Cables leave the cabinet at the side of a rail transfer car, duck under a girder and run forward to the motor. Something must carry them there and guard them from below.

Coordinates from the car's middle and the rail head: the girder's underside lies 275 high, centred 750 to the side. From it hang two plates, 170 wide, at 435 ahead of and behind the middle; they end 133 high. The cables come out of glands on the cabinet's back, which end 853 to the side, at 160 high, between 380 behind and 300 ahead of the middle. They are up to 12 mm thick. The battery's end face is 442 to the side.

The motor's cables leave forward, past 600. Nothing may hang lower than 50. Twelve a year; dust, and vibration from rail joints.

Cables enter from the side but leave forward, so the tray is a channel with lips along its two long sides and open ends. I fold it from 3 mm S235, which welds straight to the hanging plates.

It is 370 wide, from 480 to 850 off the middle. That keeps 38 mm from the battery and 3 from the glands. It is 1150 long, from 450 behind to 700 ahead, so the motor's cables are supported until they rise.

The lips are 22 high and end at 152. The thickest cable comes in with its underside at 154, so it passes over the edge without rubbing.

Rail joints shake the cables, so 21 slots of 30 x 8 take cable ties. Laser cutting makes them with the outline. The pattern sits 50 behind the tray's middle, so the nearest slots end 45 from the middle of either hanging plate. Centred on the tray, two slots would lie under the front plate: they would reach from 410 to 440 ahead and the plate stands at 435, so its weld would cross one slot and end in the other.

The part in FreeCAD (millimetres):

```python
"""Cable tray. x runs forward and z up. The origin is the middle of its underside: 125 ahead of the car's middle, 665 to the cabinet's side and 130 above the rail head."""

import FreeCAD as App
import Part
from FreeCAD import Vector

RUN_X = (-450, 700)
RUN_Y = (-850, -480)
RUN_T = 3
RUN_LIP = 22


def rounded_box(length, width, height, z, radius):
    """A box centred on x and y, standing at z, with its two long lower edges rounded."""
    box = Part.makeBox(length, width, height, Vector(-length / 2, -width / 2, z))
    edges = [e for e in box.Edges if abs(e.CenterOfMass.x) < 0.01 and abs(e.CenterOfMass.z - z) < 0.01]
    return box.makeFillet(radius, edges)


def slot(x, y, length, width):
    """A slot along x, cut through the floor of the tray."""
    r = width / 2
    s = length / 2 - r
    z = -1
    wire = Part.Wire([
        Part.LineSegment(Vector(x - s, y - r, z), Vector(x + s, y - r, z)).toShape(),
        Part.Arc(Vector(x + s, y - r, z), Vector(x + s + r, y, z), Vector(x + s, y + r, z)).toShape(),
        Part.LineSegment(Vector(x + s, y + r, z), Vector(x - s, y + r, z)).toShape(),
        Part.Arc(Vector(x - s, y + r, z), Vector(x - s - r, y, z), Vector(x - s, y - r, z)).toShape(),
    ])
    return Part.Face(wire).extrude(Vector(0, 0, RUN_T + 2))


length = RUN_X[1] - RUN_X[0]
width = RUN_Y[1] - RUN_Y[0]
outer = rounded_box(length, width, RUN_LIP, 0, 2 * RUN_T)
inner = rounded_box(length + 2, width - 2 * RUN_T, RUN_LIP, RUN_T, RUN_T)
tray = outer.cut(inner)

# for cable ties, clear of the hanging plates' welds
slots = [slot(-50 + 150 * i, 110 * j, 30, 8) for i in range(-3, 4) for j in (-1, 0, 1)]
tray = tray.cut(Part.makeCompound(slots))

result = tray
Part.show(result)
```
